- One half of the case of a rail-mounted fuse holder, 550 V DC. The other half meets it at z = 0.
- Datum: the rail's front face (y = 0, y outward) and its middle line (x = 0, x up). Rail EN 60715, 35 mm; it must snap on. Holders follow at 17.8 mm, and a panel nose 45 mm high is standard.
- A fuse carrier with a 5.6 mm bore turns about (-17, 57). It swings out 97 degrees and must stop there. Open, its own walls must cover the contacts, for the nose's opening is 14.6 mm wide. Shut, its 10 x 38 mm fuse has its middle at (-2.2, 41.1) and is tilted 20 degrees, upper end outward.
- Two spring contacts end in tails 8 mm wide and 0.8 mm thick, with their backs at y = 18.
- At x = ±33.5 an M5 screw, 12 mm long with an 8 mm head, stands on each tail and lifts a steel cage 8 mm long and 13.5 mm wide. Torque 2 N m.
- A 6 mm lead enters below. A busbar pin 1.5 mm thick, up to 10 mm wide, enters above. In one holder of six a cable lug's blade, 6.2 mm wide and 2.5 mm thick, enters behind the pin.
- No 12 mm finger may touch metal.
- Volume: 120,000 a year.

Contacts, cages and carrier all have to be laid in before the case is closed, so I split it in the middle plane. Every pocket then opens along one pull. PA6 V0 is tough enough for the sprung rail catch. The half is 8.8 mm deep with 1.5 mm walls, which leaves 0.2 mm between neighbouring holders.

Ribs guide each cage and take the screw's torque. Further ribs sit over the screw heads, and the 6.5 mm driver hole is smaller than the 8 mm head, so a loose screw cannot fall out. The wire mouth is 6.6 mm square and lies 5 mm in front of the cage, too small for a finger.

Upright barriers between cages and end walls cross the seam and reach the other half's floor, so the joint offers no straight path to live metal. They are also the cages' outer guides: at 2 N m a cage's corner presses a barrier's free edge with about 2000 / 13.5 = 150 N. That is too much for 1.5 mm of PA6 alone, so ribs in the other half must back the barriers there. The carrier turns on a 5.4 mm boss, and a block beside it stops its heel at 97 degrees. Spigots 5 mm long line up the halves and sleeve the rivets.

The model, in CadQuery:

```python
"""Holder shell."""

import math

import cadquery as cq

PITCH = 17.8
HALF, SKIN, TAPER = 8.8, 1.5, 0.6  # a half case, its wall and its draft
ROOM = HALF - SKIN
FLOOR = cq.Location((0, 0, ROOM))
END, SHOULDER, NOSE, NOSE_TOP = 42.5, 44, 22.5, 58
RECESS, HOOK_REACH, LIP_SLOT, CATCH_ROOT, BACK_FACE = 17.65, 16.3, 1.2, 14, -4.3  # foot for the EN 60715 rail
CATCH_BACK, CATCH_SLIT = -RECESS - SKIN, 1.5  # the slit's far wall stops the pried catch
PRY_AT, PRY_W = 2.5, 1.6  # the groove for a screwdriver lies so far past the case's end
BOSS_D, RIVET_GRIP = 6.4, 15
SPIGOT_D, SPIGOT_L = 4.2, 5  # spigots line the lid up, and sleeve the rivets across the seam
ROUND_SHOULDER = [(END, 35), (END - 2.3, SHOULDER - 1.7), (END - 4, SHOULDER), (NOSE, SHOULDER)]
HOLDER_FRONT = [*ROUND_SHOULDER, (NOSE, NOSE_TOP), (-7, NOSE_TOP), (-11, 62), (-15, 62), (-NOSE, NOSE_TOP), *[(-x, y) for x, y in ROUND_SHOULDER[::-1]]]
TERMINAL, ACCESS_D = 33.5, 6.5
MOUTH, MOUTH_AT = 6.6, 16.4  # square round the clamped cable, 5 in front of the cage
CAGE_L = 8
PIVOT, PIVOT_D, HUB_R = (-17, 57), 5.4, 3.8
CARRIER_FACE = 68
CARRIER_OPEN = 97  # open, the fuse and its whole way out lie over 8 from both clips
HEEL = 2.1  # the carrier's lower wall, from the pivot
HOLDER_RIVETS = [(-10, 6), (22, 6), (25.4, 40.6)]
FUSE_L = 38
FUSE_TILT = 20
FUSE = cq.Location((*PIVOT, 0), (0, 0, FUSE_TILT)) * cq.Location((8.5, -20, 0))
GUIDE_R, GUIDE_TOP = 37.7, 55.5  # just outside the sweep of the longest fuse
CLIP_T = 0.8
CLIP_W = 6
CLIPS = {1: FUSE * cq.Location((15.6, 0, 0)), -1: FUSE * cq.Location((-15, 0, 0), (0, 0, -90))}  # each flares toward where its cap comes from
JAWS = {1: [(-13, 6.8), (0.8, 5.2), (3.3, 6.4)], -1: [(-9.5, 6.5), (0, 5.05), (2.8, 6.2)]}  # drawn 0.3 and 0.4 into the caps; spread, their tips clear the case
TAIL = 18
SCREW_L, SCREW_HEAD_H = 12, 3.3
SCREW_HEAD = TAIL + CLIP_T + SCREW_L
COMB_T = 1.5
FEED_PIN_W = 10


def span(x0, x1, y0, y1, at=cq.Location((0, 0, 0))):
    """A rectangle between its edges, in the frame of a location."""
    return (
        cq.Workplane(cq.Plane(at))
        .moveTo((x0 + x1) / 2, (y0 + y1) / 2)
        .rect(abs(x1 - x0), abs(y1 - y0))
    )


def din_foot(end):
    """The back of a device for an EN 60715 rail: a fixed hook above; below, a sprung catch with its prying tab."""
    groove, tab = -end - PRY_AT, BACK_FACE + SKIN
    catch = [(CATCH_BACK - CATCH_SLIT, CATCH_ROOT), (CATCH_BACK, CATCH_ROOT), (CATCH_BACK, tab),
             (groove + SKIN, tab), (groove + SKIN, 0), (groove, 0), (groove, tab), (groove - PRY_W, tab), (groove - PRY_W, 0),
             (groove - PRY_W - SKIN, 0), (groove - PRY_W - SKIN, BACK_FACE), (-RECESS - 0.5, BACK_FACE),
             (-HOOK_REACH, -LIP_SLOT - 0.6), (-HOOK_REACH, -LIP_SLOT), (-RECESS, -LIP_SLOT),
             (-RECESS, CATCH_ROOT), (CATCH_SLIT - RECESS, CATCH_ROOT), (CATCH_SLIT - RECESS, 0)]
    return [(-end, 0), (CATCH_BACK - CATCH_SLIT, 0), *catch, (RECESS, 0), (RECESS, -LIP_SLOT),
            (HOOK_REACH, -LIP_SLOT), (HOOK_REACH, -LIP_SLOT - 1), (RECESS + 0.5, BACK_FACE), (end, BACK_FACE)]


def tray(front, end):
    """Half a device's case with its foot, open to z = 0."""
    low, high = CATCH_BACK - CATCH_SLIT, CATCH_SLIT - RECESS
    case = cq.Workplane().polyline([*din_foot(end), *front]).close().extrude(HALF, taper=TAPER)
    room = (
        cq.Workplane()
        .polyline([(-end, 0), (low, 0), (low, CATCH_ROOT), (high, CATCH_ROOT), (high, 0),
                   (RECESS + 0.5, 0), (RECESS + 0.5, BACK_FACE), (end, BACK_FACE), *front])
        .close()
        .offset2D(-SKIN, "intersection")
        .extrude(ROOM, taper=TAPER)
    )
    return case.cut(room)


def rivet_holes(body, rivets):
    for x, y in rivets:
        body = body.cut(cq.Solid.makeCylinder(1.9, HALF, cq.Vector(x, y, RIVET_GRIP / 2)))
        body = body.cut(cq.Solid.makeCone(1.2, 1.05, RIVET_GRIP / 2 + SPIGOT_L, cq.Vector(x, y, -SPIGOT_L)))
    return body


def rivet_bosses(body, rivets):
    """Bosses with spigots in the open part."""
    for x, y in rivets:
        body = body.union(cq.Workplane(obj=cq.Solid.makeCone(BOSS_D / 2 - 0.1, BOSS_D / 2, HALF, cq.Vector(x, y, 0))))
        body = body.union(cq.Workplane(obj=cq.Solid.makeCone(SPIGOT_D / 2 - 0.1, SPIGOT_D / 2, SPIGOT_L, cq.Vector(x, y, -SPIGOT_L))))
    return rivet_holes(body, rivets)


cage_in, cage_out, keeper = TERMINAL - CAGE_L / 2 - 0.3, TERMINAL + CAGE_L / 2 + 0.3, SCREW_HEAD + SCREW_HEAD_H + 0.4
stop, over_tail, lower_base = FUSE_L / 2 + 1.2, JAWS[1][0][0] + CLIP_T / 2 + 0.1, JAWS[-1][0][0]

half = tray(HOLDER_FRONT, END)

# opening for the carrier
half = half.cut(span(SKIN - NOSE, NOSE - SKIN, 50, CARRIER_FACE).extrude(ROOM))
half = half.cut(span(-NOSE - 1, 0, PIVOT[1] - 1, CARRIER_FACE).extrude(ROOM))
half = half.union(cq.Workplane(obj=cq.Solid.makeCone(PIVOT_D / 2 - 0.1, PIVOT_D / 2, HALF, cq.Vector(*PIVOT, 0))))

# cage guides, and ribs that keep the screws' heads
ribs = [
    span(cage_in - SKIN, cage_in, -3.5, SHOULDER - 0.5, FLOOR),
    span(-cage_in, SKIN - cage_in, 0.5, SHOULDER - 0.5, FLOOR),
]
for side in (-1, 1):
    for y in (keeper, SCREW_HEAD - 0.3 - SKIN):
        ribs.append(span(side * (cage_in - 0.5), side * (END - 1), y, y + SKIN, FLOOR))
# the clips' seats, and the lower one's keeper
upper_seat = FLOOR * CLIPS[1] * cq.Location((0, JAWS[1][0][0] - CLIP_T / 2 - SKIN / 2, 0))
lower_seat = FLOOR * CLIPS[-1] * cq.Location((0, lower_base, 0))
ribs += [
    span(-CLIP_W / 2, CLIP_W / 2, -SKIN / 2, SKIN / 2, upper_seat),
    span(-2, 1, -CLIP_T / 2 - 2.6, -CLIP_T / 2, lower_seat),
    span(CLIP_W / 2 + 0.3, CLIP_W / 2 + 2.3, CLIP_T / 2 + 0.1, CLIP_T / 2 + 0.1 + SKIN, lower_seat),
]
for rib in ribs:
    half = half.union(rib.extrude(-ROOM, taper=TAPER))

# barriers cross the seam and reach the lid's floor
for side in (-1, 1):
    barrier = span(side * cage_out, side * (cage_out + SKIN), 8, keeper + SKIN, FLOOR)
    half = half.union(barrier.extrude(0.1 - 2 * ROOM, taper=TAPER))

# the fuse's end stop, and the guide that drives it into the lower clip
end_stop = span(stop, stop + 1.3, over_tail, -4, FLOOR * FUSE).extrude(-ROOM, taper=TAPER)
top_x, top_y, _ = (FUSE * cq.Location((stop, -4, 0))).toTuple()[0]
root_x, root_y, _ = (FUSE * cq.Location((stop + 1.3, -6.2, 0))).toTuple()[0]
wall_x, wall_y = NOSE - 0.5, SHOULDER - 1
guide = (
    cq.Workplane(origin=(0, 0, ROOM))
    .polyline([
        (top_x, top_y),
        (1.5 * root_x - 0.5 * wall_x, 1.5 * root_y - 0.5 * wall_y),  # the guide's lower edge runs on into the stop
        (wall_x, wall_y),
        (NOSE - 0.5, GUIDE_TOP + 2),
        (18, GUIDE_TOP + 2),
    ])
    .close()
    .extrude(-ROOM, taper=TAPER)
)
sweep = cq.Solid.makeCone(GUIDE_R + ROOM * math.tan(math.radians(TAPER)), GUIDE_R, ROOM, cq.Vector(*PIVOT, 0))
half = half.union(guide.union(end_stop).cut(sweep))

# the ramp on which the open carrier's pawl stands
half = half.cut(
    cq.Workplane()
    .polyline([(NOSE - 3, GUIDE_TOP - 1), (NOSE - 1, GUIDE_TOP + 1), (NOSE - 1, NOSE_TOP), (NOSE - 3, NOSE_TOP)])
    .close()
    .extrude(ROOM)
)

# stop for the open carrier's heel
opened = FLOOR * cq.Location((*PIVOT, 0), (0, 0, CARRIER_OPEN))
half = half.union(span(-HEEL, -0.3, -9.6, -HUB_R - 0.3, opened).extrude(1.4 - ROOM, taper=TAPER))

# slots for the clips' tails and the comb's pins
for slot in (
    span(cage_in - 2, cage_in + 1, TAIL - 0.05, TAIL + CLIP_T + 0.3),
    span(-cage_in - 1, 2 - cage_in, TAIL - 0.05, TAIL + CLIP_T + 0.3),
    span(cage_out - 1, END + 1, TAIL - COMB_T - 0.2, MOUTH_AT + MOUTH / 2),
):
    half = half.cut(slot.extrude(FEED_PIN_W / 2 + 0.2))

# wire mouths
half = half.cut(
    cq.Workplane(origin=(0, 0, MOUTH / 2))
    .pushPoints([(END, MOUTH_AT), (-END, MOUTH_AT)])
    .rect(2 * (END - TERMINAL), MOUTH)
    .extrude(-PITCH, taper=-TAPER)
)
half = half.cut(
    cq.Workplane("XZ", origin=(0, SHOULDER, 0))
    .rarray(2 * TERMINAL, 1, 2, 1)
    .circle(ACCESS_D / 2)
    .extrude(SHOULDER - TAIL)
)
# shallow fields round the screw holes
half = half.cut(
    cq.Workplane("XZ", origin=(0, SHOULDER, 0))
    .rarray(2 * END, 1, 2, 1)
    .slot2D(2 * (END - TERMINAL) + 12, 12)
    .extrude(0.2)
)
# finger notch
half = half.cut(
    cq.Workplane("YZ", origin=(NOSE - 2, 0, 0))
    .moveTo(NOSE_TOP + 7.7, 0)
    .circle(9.5)
    .extrude(3)
)
half = rivet_bosses(half, HOLDER_RIVETS)
half = rivet_holes(half, [PIVOT])

result = half
```
